- Load-carrying tub of an 800 g radio-controlled tracked toy, used outdoors; 100,000 a year.
- Datum, in mm: x rearward from midway between axles, y right, z up from the ground.
- Front axle: 5 mm steel rod at x -90, z 40. Idler hubs begin at y ±50, behind 1 mm washers; landing load 327 N at y ±67.5.
- Gearboxes: axle x 90, z 40, radius 17.7; 2.6 mm screws at (39.4, -30.5, 47), (57.8, 30.5, 52), (111.4, ±30.5, 40).
- Side frames: 3 mm screws at x -19.5 and 32, y ±40, z 48.3; pull up to 1,050 N.
- Body seats: (-78.6, ±14.4, 48.8), (2, ±40, 66), (117, ±21, 64); on the last pair the tail trim's 2 mm lugs lie under the body.
- Bumper: under the nose, against the floor at z 33. Its two cups, 8.4 mm at the top, stand in the front body posts up to z 47.
- Battery 52 x 43 x 29 and a 13 x 8 plug, loaded from below; the plug's socket goes in from above, and a knot in its leads, held over the window, takes a pull on the plug; door screw M3 at (33.5, 0), undone at every charge.
- Circuit board: x -71 to -30.5, y -42 to 18, underside z 50; 2.6 mm screws at (-68, 14.5) and (-34.5, -38), pegs at (-37, 13) and (-66, 3).
- Power switch: under the board at (-56.5, 14); its 3.6 mm knob comes out through the floor and slides 4 mm along x.
- Belts start at y ±49.5. Keep 15 mm ground clearance.

The tub ties every load together, so I make it one ABS injection moulding with 1.8 mm walls and 1.3 mm cross ribs. It parts at axle height, where two side cores form the front axle's bores.

The rod runs in two 8.4 mm tubes, each 31.7 mm long. With 327 N outside, the bore's mouth sees about 16 MPa, which ABS bears.

The floor steps down to 20 mm under the gearboxes, and its skids reach 18.6 mm, still above the 15 mm asked.

Frame screws get 6.4 mm bosses. Beside each is a ledge for the frame's heel, tied to the wall by a rib, because the load tips the frame about that ledge. The battery box is a downward-opening pocket with draft.

The door's screw is used too often for a thread in plastic. It gets a seat for a 4 mm brass insert, fitted from inside so that the screw pulls it onto a step.

The model, in CadQuery:

```python
"""Chassis."""

import math
import cadquery as cq

WHEELBASE = 180
AXLE_Z = 40
REAR_X, FRONT_X = WHEELBASE / 2, -WHEELBASE / 2
PILOT_D = 2.1
CLEAR_D = 3
BOSS_D = 5.4
HEAD_ROOM, LEAD_IN = 5.6, 0.5
WIDE_PILOT_D = 2.4
WIDE_CLEAR_D = 3.4
WIDE_BOSS_D = 6.4
FRONT_ROD_D = 5
TABS = [(-19.5, 10.8), (32, 8.4)]
TAB_Y = 40
TAB_Z = 48.3
TAB_W = 13.4
TAB_LEDGE = 36
SHAFT_D = 8
MOUNT_Z = 30.5
UNITS = {-1: dict(mounts=[(-50.6, 7), (21.4, 0)]),  # left: motor low and ahead
         1: dict(mounts=[(32.2, 12), (-21.4, 0)])}  # right: motor above the axle
WALL, RIB_T, TUB_Y, RIM_Z = 1.8, 1.3, 45.5, 50  # the rim stands 2.5 inside the body
TUB_PLAN = [(-117, 0), (-116.5, 18), (-100, 24), (-86, 29), (-73, TUB_Y), (102, TUB_Y), (117, 40), (138, 19), (135, 12), (132, 6.5), (131, 0)]
BELLY = [(-124, 38.6, 19, 39.6, 0.2), (-96, 33, 21, 39.5, 0.2), (-74, 33, 23, 39.5, 0.2), (-46, 33, 30, 39.5, 1), (-38, 28, 36, 39.5, 1),
         (40, 28, 36, 39.5, 1.6), (51, 22.5, 41.5, 32, 2.6), (76, 20, 41, 32, 1.4), (102, 20, 41, 32, 0.2), (108, 27, 41, 36, 0.2),
         (110.5, 36, 41, 39.5, 0.2), (142, 36, 41, 39.5, 0.2)]  # x, floor, its half width, top of the bevel, depth of the keel groove
RIM_FORE = [(-125, 52.2), (-80.2, 52.2), (-70.2, 47.2), (-57, 47.2), (-56, RIM_Z)]
RIM_AFT = [(57, RIM_Z), (64, 60), (65.3, 60), (65.7, 46.7), (108, 45), (122, 40.6), (142, 40.6)]
STAY, STAY_Z = [(-87, 24), (-45, 34.2), (-45, 38.5), (-70, 50), (-87, 50)], 38.4
STAY_PANELS = [[(-83, 27, 1.6), (-66, 30.6, 1.6), (-83, 43, 1.2)], [(-45, 36.2, 0.8), (-62, 31.6, 4), (-79.5, 43.2, 0.8)]]
FLOOR_GROOVE = [(30, 28, 13, 23.4, 0.8), (40, 28, 13.2, 22, 0.8), (51, 22.5, 13.4, 20.2, 0.8), (76, 20, 14, 16, 0.4), (87, 20, 14.1, 14.5, 0.1)]  # x, floor, from y, to y, depth
RUNNER = [(52, 22.4, 34, 38, -0.3), (76, 20, 31, 38.6, 0.8), (96, 20, 27, 38.6, 1.4), (103, 20.6, 23, 38.6, 2), (107.6, 26.6, 24, 37.6, 0.6)]  # x, floor, from y, to y, height
TUBE_D, TUBE_IN, TUBE_END, TUBE_PLAY = 8.4, 17, 48.7, 0.15
BAY = [(-27, -13.5, 2), (27, -13.5, 2), (27, 32, 2), (-27, 32, 2)]
PLUG_BAY = [(-27, -32, 2), (27, -32, 2), (27, -15, 1), (-27, -15, 1)]
SEAT_Z, BAY_TOP, PLUG_BAY_TOP = 30, 59.6, 48
DOOR = [(-31, -34, 2), (31, -34, 2), (31, 34, 2), (-31, 34, 2)]
DOOR_TONGUE = [(24, -9.5), (38, -4.5), (38, 4.5), (24, 9.5)]  # starts well inside the door
DOOR_SCREW = (33.5, 0)
DOOR_TABS_Y = (-22, 22)
DOOR_TAB_W = 8
DOOR_TAB_L = 3
RETAINER = (2.4, 6.4, 0.8)  # bore, outside, thickness
INSERT_D, INSERT_L, INSERT_Z = 4, 4, 34.8  # the brass insert is heat-set from inside, and lies deep enough for the screw to back right out
INSERT_TOP = INSERT_Z + INSERT_L
BODY_POSTS = [(-78.6, 14.4, 48.8), (2, 40, 66), (117, 21, 64)]  # x, y, top
RING_BORE = 8.8  # the front posts take the bumper's cups
AXLE_RIBS_X, NOSE_RIB_X, NOSE_RIBS_Y, FINS_Y = (FRONT_X + 3.5, FRONT_X - 3.5), -72.8, (-8, 8), (-13, 0, 13)
BOARD_Z = 50
BOARD_SCREWS, BOARD_PEGS = [(-68, 14.5), (-34.5, -38)], [(-37, 13), (-66, 3)]
SWITCH_AT = (-56.5, 14)
NOSE_FLOOR = 33
PLUG_Y = -23.5
SOCKET_WINDOW = (-25.8, -15.8, PLUG_Y - 7, PLUG_Y + 7)  # passes the plug's socket from above, but not the knot in its leads
ACROSS = "XZ"  # sketches seen from the left side; their z runs to -y


def both_sides(half):
    """A whole outline from its half at +y."""
    return [*half, *((x, -y, *r) for x, y, *r in reversed(half) if y)]


def flipped(points, side):
    return [(x, side * y, *r) for x, y, *r in points]


def oblong(x0, x1, y0, y1, r=0):
    return [(x0, y0, r), (x1, y0, r), (x1, y1, r), (x0, y1, r)]


def corners(points):
    """Each corner with its radius and the directions in and out."""
    spots = [cq.Vector(p[0], p[1]) for p in points]
    for k, p in enumerate(points):
        yield spots[k], (p[2] if len(p) > 2 else 0), (spots[k] - spots[k - 1]).normalized(), (spots[(k + 1) % len(spots)] - spots[k]).normalized()


def grown(points, by):
    """The outline moved outward."""
    hand = math.copysign(1, sum(a[0] * b[1] - a[1] * b[0] for a, b in zip(points, [*points[1:], points[0]])))
    out = []
    for at, r, a, b in corners(points):
        to = at + cq.Vector(a.y + b.y, -a.x - b.x) * (hand * by / (1 + a.dot(b)))
        out.append((to.x, to.y, r and max(r + by * math.copysign(1, hand * a.cross(b).z), 0.4)))
    return out


def outline(points, base):
    """A closed wire through corners (x, y) or (x, y, radius), drawn on a workplane."""
    ends = []
    for at, r, a, b in corners(points):
        turn = math.acos(max(-1, min(1, a.dot(b))))
        reach = r * math.tan(turn / 2)
        ends.append((at - a * reach, at + (b - a).normalized() * (r / math.cos(turn / 2) - r) if reach else None, at + b * reach))
    wire = base.moveTo(ends[-1][2].x, ends[-1][2].y)
    for start, middle, end in ends:
        wire = wire.lineTo(start.x, start.y)
        if middle is not None:
            wire = wire.threePointArc((middle.x, middle.y), (end.x, end.y))
    return wire.close()


def block(shape, z0, z1, lean=1, grow=0):
    """An outline at z0, extruded to z1 with its sides leaning in by the draft angle."""
    shrink = abs(z1 - z0) * math.tan(math.radians(lean))
    foot, top = grown(shape, grow), grown(shape, grow - shrink)
    if any(r for *_, r in foot):  # rounded outlines are extruded from their wider end
        if lean < 0:
            foot, z0, z1 = top, z1, z0
        return outline(foot, cq.Workplane("XY", origin=(0, 0, z0))).extrude(z1 - z0, taper=abs(lean)).val()
    low, high = [(x, y, z0) for x, y, _ in foot], [(x, y, z1) for x, y, _ in top]
    sides = [[low[k - 1], low[k], high[k], high[k - 1]] for k in range(len(low))]
    faces = [cq.Face.makeFromWires(cq.Wire.makePolygon(ring, close=True)) for ring in (low, high, *sides)]
    return cq.Solid.makeSolid(cq.Shell.makeShell(faces))


def peg(at, d, z0, z1, lean=0.5, plane="XY"):
    """A round boss or core pin: d across at z0, tapering toward z1."""
    frame = cq.Plane.named(plane)
    foot, way = frame.toWorldCoords((at[0], at[1], z0)), frame.zDir * (z1 - z0)
    high = abs(z1 - z0)
    if not lean:
        return cq.Solid.makeCylinder(d / 2, high, foot, way)
    return cq.Solid.makeCone(d / 2, d / 2 - high * math.tan(math.radians(lean)), high, foot, way)


def pilot(at, z0, z1, d=PILOT_D):
    """A cored hole for a thread-forming screw, with its lead-in."""
    way, taper = math.copysign(1, z1 - z0), abs(z1 - z0) * math.tan(math.radians(0.5))
    mouth = d / 2 + min(taper / 2, 0.04)
    steps = [(0, z0 - way), (d / 2 + 0.3, z0 - way), (d / 2 + 0.3, z0), (mouth, z0 + way * LEAD_IN), (mouth - taper, z1), (0, z1)]
    return cq.Workplane("XZ", origin=(at[0], at[1], 0)).polyline(steps).close().revolve(360, (0, 0, 0), (0, 1, 0)).val()


def lead_in(at, d, z, way, size=LEAD_IN, plane="XY"):
    """The chamfer at the mouth of a hole that runs from z in this direction."""
    return peg(at, d + 2 * size + 0.2, z - way * 0.1, z + way * (size + 0.2), 45, plane)


def slab(profile, half=70):
    """A side profile (x, z) extruded right across."""
    return cq.Workplane(ACROSS).polyline(profile).close().extrude(half, both=True)


def under(line, floor=0):
    """All that lies under a side line."""
    return slab([(line[0][0], floor), *line, (line[-1][0], floor)])


def faceted(sections):
    return cq.Solid.makeLoft([cq.Wire.makePolygon(s, close=True) for s in sections], True)


def stack(*shapes):
    """Several solids on one workplane."""
    return cq.Workplane("XY").newObject(list(shapes))


def pair(x, y, z):
    return [(x, -y, z), (x, y, z)]


def belly(wall):
    """All that lies above the underside, or above the floor."""
    line = grown([*((x, z) for x, z, *_ in BELLY), (BELLY[-1][0], 90), (BELLY[0][0], 90)], -wall)
    sections = []
    for (x, z, _), (_, foot, flat, bevel, keel) in zip(line, BELLY):
        turn = math.atan2(bevel - foot, TUB_Y + 1 - flat)
        half = [(6, z + keel), (9, z), (flat - wall * math.tan(turn / 2), z), (TUB_Y + 1, z - foot + bevel + wall * (1 / math.cos(turn) - 1)), (TUB_Y + 1, 90)]
        sections.append([(x, y, h) for y, h in (*half, *((-y, h) for y, h in reversed(half)))])
    return faceted(sections)


def tub_form(wall):
    return (
        stack(block(both_sides(TUB_PLAN), AXLE_Z, 15, 1.5, -wall))
        .union(stack(block(both_sides(TUB_PLAN), AXLE_Z, 75, -0.6 if wall else 1, -wall)))
        .intersect(stack(belly(wall)))
        .cut(stack(*(block(flipped(STAY, side), STAY_Z + wall, 26, -30, 0.6 * wall) for side in (-1, 1))))
        .val()
    )


TUB, MIDWALL, HOLLOW = tub_form(0), tub_form(WALL / 2), tub_form(WALL)


def unit_spot(side, at, z=0):
    """A gearbox's own coordinates in the vehicle's."""
    return REAR_X - side * at[0], side * z, AXLE_Z + at[1]


MOUNTS = [unit_spot(side, at, MOUNT_Z) for side, unit in UNITS.items() for at in unit["mounts"]]
TAB_SPOTS = [(x, side * TAB_Y, TAB_Z) for side in (-1, 1) for x, _ in TABS]
POSTS = [p for post in BODY_POSTS for p in pair(*post)]


def post_bore(at):
    return RING_BORE if at[0] < 0 else HEAD_ROOM


def door_window(y):
    return block(oblong(DOOR[0][0] - DOOR_TAB_L - 1, BAY[0][0] - 0.2 - WALL, y - DOOR_TAB_W / 2 - 0.5, y + DOOR_TAB_W / 2 + 0.5), SEAT_Z - 0.1, SEAT_Z + 2.6, -3)


def door_notch(y):
    """Room in the battery box's wall for a tab of the door to swing out."""
    return block(oblong(BAY[0][0] - WALL - 0.6, BAY[0][0] + 1, y - DOOR_TAB_W / 2 - 0.4, y + DOOR_TAB_W / 2 + 0.4), SEAT_Z - 0.5, SEAT_Z + 2.1, 1)


def floor_groove(side):
    return faceted([[(x, side * (y0 - 0.5), z - deep), (x, side * (y0 + 0.5 * deep), z + deep), (x, side * (2 * y1 - y0), z - deep)] for x, z, y0, y1, deep in FLOOR_GROOVE])


def runner(side):
    """A skid along the edge of the floor, which swells toward the tail."""
    return faceted([[(x, side * y, h) for y, h in ((y0 - 2.4, z + 1), (y0, z - high), (y1, z - high), (y1 + 1.6, z + 1))] for x, z, y0, y1, high in RUNNER])


def axle_rib(x, side):
    """A cross rib's end, which runs out along the axle's tube."""
    section = lambda y, top: [(x + way * w, side * y, z) for way, w, z in ((-1, 0.6, AXLE_Z), (1, 0.6, AXLE_Z), (1, 0.5, top), (-1, 0.5, top))]
    return faceted([section(27, 49), section(TUBE_END - 1, AXLE_Z + 3.2)]).cut(MIDWALL)


def shaft_notch(side):
    r = SHAFT_D / 2 + 2.1
    profile = [(REAR_X - r, AXLE_Z - r, r - 0.6), (REAR_X + r, AXLE_Z - r, r - 0.6), (REAR_X + r + 1, 50), (REAR_X - r - 1, 50)]
    return outline(profile, cq.Workplane(ACROSS).workplane(offset=side * 42.4)).extrude(side * 4.6).val()


def rib(x0, x1, y0, y1, top):
    return block(oblong(x0, x1, y0, y1), top, 18, -0.5)


t, axle_at = RIB_T / 2, (FRONT_X, AXLE_Z)

features = [block(BAY, SEAT_Z - 3, BAY_TOP + WALL, 1, WALL), block(PLUG_BAY, SEAT_Z - 3, PLUG_BAY_TOP + WALL, 1, WALL + 0.05)]  # battery box
features += [block(shape, SEAT_Z + WALL, 25, -1, 0.2 + WALL) for shape in (DOOR, DOOR_TONGUE)]  # ledge of the door
features += [peg(DOOR_SCREW, RETAINER[1] + 3.6, SEAT_Z + 2.8, 18, -0.5), peg(DOOR_SCREW, 2 * INSERT_D, INSERT_TOP, SEAT_Z, -0.5)]
features += [rib(BAY[1][0] + 0.8, DOOR_SCREW[0] - INSERT_D + 0.6, -1, 1, INSERT_TOP - 0.8)]
features += [peg(p, post_bore(p) + 3, p[2] + 1.2 * (p[0] < REAR_X), 18, -0.5) for p in POSTS]
features += [peg(p, BOSS_D, p[2], 18, -0.5) for p in (*MOUNTS, *((*q, BOARD_Z) for q in BOARD_SCREWS))]
features += [peg(p, 3.6, BOARD_Z, 18, -0.5) for p in BOARD_PEGS]
features += [peg(p, 2.4, BOARD_Z, BOARD_Z + 3.5, 3) for p in BOARD_PEGS]
for x, y, z in TAB_SPOTS:  # each tab's boss, the ledge under its heel, and the rib that ties both to the wall
    heel, tie = (sorted((math.copysign(y0, y), math.copysign(y1, y))) for y0, y1 in ((33, TAB_LEDGE), (34, 47)))
    features += [peg((x, y), WIDE_BOSS_D, z, 18, -0.5), rib(x - TAB_W / 2, x + TAB_W / 2 - 3 * (y < 0 < x), *heel, z), rib(x - 1.2, x + 1.2, *tie, z)]
features += [rib(2 - t, 2 + t, *sorted((side * 33, side * 37)), 45) for side in (-1, 1)]
features += [rib(x - t, x + t, -46, 46, 47) for x in (*AXLE_RIBS_X, NOSE_RIB_X)]
features += [rib(-122, AXLE_RIBS_X[1], y - t, y + t, 46.5) for y in NOSE_RIBS_Y]
inside = stack(*features).combine().intersect(stack(MIDWALL))

features = []
for side in (-1, 1):
    features.append(peg(axle_at, TUBE_D, side * TUBE_IN, side * TUBE_END, 0, ACROSS))
    features.append(block(oblong(AXLE_RIBS_X[1], AXLE_RIBS_X[0], *sorted((side * TUBE_IN, side * 30))), AXLE_Z, NOSE_FLOOR, -1).intersect(MIDWALL))
    features += [axle_rib(x, side) for x in AXLE_RIBS_X]
    features.append(block(flipped([(FRONT_X, 26), (-70, 40), (-66, TUB_Y - 0.5), (FRONT_X, TUBE_END - 1)], side), STAY_Z + WALL, STAY_Z, 0))  # stay from the tube back to the flank
axle = stack(*features).combine()

outside = (
    stack(
        *(block(oblong(108, 131 + abs(y) * 0.25, y - t, y + t), 36.5, 28, 1) for y in FINS_Y),
        *(block(oblong(x, x + 10, y - t, y + t), 36.5, 31.5, 1) for x, y, _ in MOUNTS if x > REAR_X),
    )
    .combine()
    .cut(slab([(106, 27), (136, 34), (136, 20), (106, 20)]))
    .union(stack(*(peg(p, BOSS_D + 1, 37, 29, 3) for p in MOUNTS if p[0] > REAR_X)))
    .union(stack(*(runner(side).cut(MIDWALL) for side in (-1, 1))))
)

notch = [(-TAB_W / 2 - 0.6, RIM_Z), (-TAB_W / 2 - 0.25, TAB_Z), (TAB_W / 2 + 0.25, TAB_Z), (TAB_W / 2 + 0.6, RIM_Z)]
x, y = SWITCH_AT
chassis = (
    stack(TUB)
    .intersect(under([*RIM_FORE, *((tab_x + dx, z) for tab_x, _ in TABS for dx, z in notch), *RIM_AFT]))
    .cut(stack(HOLLOW))
    .union(stack(inside.val(), axle.val(), outside.val()))
    .cut(stack(block(BAY, SEAT_Z - 1, BAY_TOP, 1), block(PLUG_BAY, SEAT_Z - 1, PLUG_BAY_TOP, 1), *(block(shape, SEAT_Z, 25, -2, 0.2) for shape in (DOOR, DOOR_TONGUE))))
    .cut(stack(block(oblong(19, 26, -17, -12), SEAT_Z - 1, SEAT_Z + 9.5, 2)))  # way for the pack's leads
    .cut(stack(block(oblong(*SOCKET_WINDOW, 1), PLUG_BAY_TOP - 1, PLUG_BAY_TOP + 3, 0)))
    .cut(stack(*(cut(tab_y) for tab_y in DOOR_TABS_Y for cut in (door_window, door_notch))))
    .cut(stack(peg(DOOR_SCREW, RETAINER[1] + 0.5, SEAT_Z - 1, SEAT_Z + RETAINER[2] + 0.2, 1)))  # pocket of the retaining washer
    .cut(stack(peg(DOOR_SCREW, WIDE_CLEAR_D, INSERT_Z, SEAT_Z, -0.5), lead_in(DOOR_SCREW, WIDE_CLEAR_D, SEAT_Z + RETAINER[2] + 0.2, 1)))
    .cut(stack(peg(DOOR_SCREW, INSERT_D, INSERT_Z, INSERT_TOP + 1, 0), lead_in(DOOR_SCREW, INSERT_D, INSERT_TOP, -1, 0.3)))  # the screw draws the insert onto the step
    .cut(stack(*(peg(p, post_bore(p), p[2] - WALL, 18, -0.5) for p in POSTS)))
    .cut(stack(*(peg(p, CLEAR_D, p[2] - 3, p[2] + 1, 0) for p in POSTS)))
    .cut(stack(*(peg(p, BOSS_D + 0.3, p[2], p[2] + 2, -10) for p in POSTS if p[0] < REAR_X)))  # seats for the body's posts
    .cut(stack(*(pilot(p, p[2], floor) for p, floor in zip(MOUNTS, (30.5, 30.6, 28, 30.6)))))
    .cut(stack(*(pilot(p, p[2], 36.5, WIDE_PILOT_D) for p in TAB_SPOTS), *(pilot(p, BOARD_Z, 38) for p in BOARD_SCREWS)))
    .cut(stack(block(oblong(x - 10, x + 10, y - 4, y + 4, 3.8), NOSE_FLOOR - 0.5, NOSE_FLOOR + 0.5, 3)))
    .cut(stack(block(oblong(x - 4.3, x + 4.3, y - 2.3, y + 2.3, 1.9), NOSE_FLOOR - 1, NOSE_FLOOR + 3, 0)))  # slot for the slider
)
for side in (-1, 1):
    chassis = (
        chassis.cut(stack(floor_groove(side), shaft_notch(side)))
        .cut(stack(*(block(flipped(panel, side), STAY_Z - 0.1, STAY_Z + 0.4, 10) for panel in STAY_PANELS)))
        .cut(stack(peg(axle_at, FRONT_ROD_D + TUBE_PLAY, side * (TUBE_IN - 1), side * (TUBE_END + 1), 0, ACROSS)))
        .cut(stack(lead_in(axle_at, FRONT_ROD_D + TUBE_PLAY, side * TUBE_END, -side, 0.4, ACROSS)))
    )

result = chassis
```
